We need the pivot on which one end of a rover's axle rolls, ±9.2° and slowly. Wheel cables pass through its middle.

Measure from the outer face of the hanger plate that holds it. The plate is 10 mm thick, with a 30 mm bore, a recess 47.5 mm wide and 3 mm deep in that face, and four M3 threads on a 38 mm circle. A ball bearing, 25 mm bore and 12 mm wide, sits in the moving axle box. Its inner ring lies from 12 to 24 mm behind the datum, and the box face is 2 mm clear of the plate.

Finished cable plugs need a 20 mm hole. A split rubber grommet then closes it; this grips a 10 mm long neck and has a 21 mm barb behind.

The worst radial load is 1.9 kN at the bearing. There is dry sand about. Two a year.

The cables set the inside and the bearing sets the outside, which leaves little metal between. I turn the stub from stainless 303, which machines freely and needs no coating on its bearing seat.

A 47 mm flange, 3 mm thick, lies flush in the plate's recess and takes four countersunk M3 screws. Behind it a 29.96 mm body centres in the plate and runs on to 12 mm, where its shoulder meets the bearing's inner ring. The journal is 25 mm across and 12 mm long.

The hole is 20 mm for the first 10 mm, so that the grommet has its neck, then opens to 21 mm for the barb. That leaves a 2 mm wall under the bearing. With 1.9 kN acting 6 mm from the shoulder, the bending stress there is 11,400 N mm / 770 mm³ = 15 MPa, so the thin wall is no concern.

CAD program (CadQuery, mm):

```python
"""Hollow stub. The inner pivot of an axle. It passes the wheel leads' plugs, and their grommet catches behind its throat."""

import cadquery as cq

CLEARANCE = {2: 2.4, 2.5: 2.9, 3: 3.4, 4: 4.5, 5: 5.5, 6: 6.6, 8: 9}  # ISO 273 medium
SUNK_HEAD = 2.24  # ISO 10642, in diameters
LEAD = 0.5  # lead-in of seats and spigots
PLAY = 0.04  # comes off a spigot that slides home
ROLL_BEARING_BORE, ROLL_BEARING_WIDTH = 25, 12  # 6005, sealed ball bearing to ISO 15
FLANGE_W = 90
HANGER_X = 52
HANGER_T = 10
STUB_D, STUB_FLANGE_D, STUB_FLANGE_T = 30, 47, 3
STUB_SCREWS = (19, 45, 360, 4)  # radius, start, sweep, count
STUB_THROAT = 10
GROMMET_HOLE = 20


def make_pivot_stub():
    shoulder = FLANGE_W / 2 - HANGER_X - HANGER_T / 2
    end, body = shoulder - ROLL_BEARING_WIDTH, (STUB_D - PLAY) / 2
    seat = ROLL_BEARING_BORE / 2
    return (
        cq.Workplane("XZ")
        .polyline([
            (0, end), (seat - 1, end), (seat, end + 1), (seat, shoulder),
            (body - LEAD, shoulder), (body, shoulder + LEAD), (body, -STUB_FLANGE_T),
            (STUB_FLANGE_D / 2, -STUB_FLANGE_T), (STUB_FLANGE_D / 2, 0), (0, 0),
        ])
        .close()
        .revolve(360, (0, 0, 0), (0, 1, 0))
        .faces(">Z").workplane(origin=(0, 0, 0))
        .polarArray(*STUB_SCREWS)
        .cskHole(CLEARANCE[3], SUNK_HEAD * 3, 90)
    )


stub = make_pivot_stub().faces(">Z").workplane(origin=(0, 0, 0)).hole(GROMMET_HOLE)
stub = stub.cut(
    cq.Workplane("XY", origin=(0, 0, -STUB_THROAT))
    .circle((GROMMET_HOLE + 1) / 2)
    .extrude(-HANGER_X)
)

result = stub
```
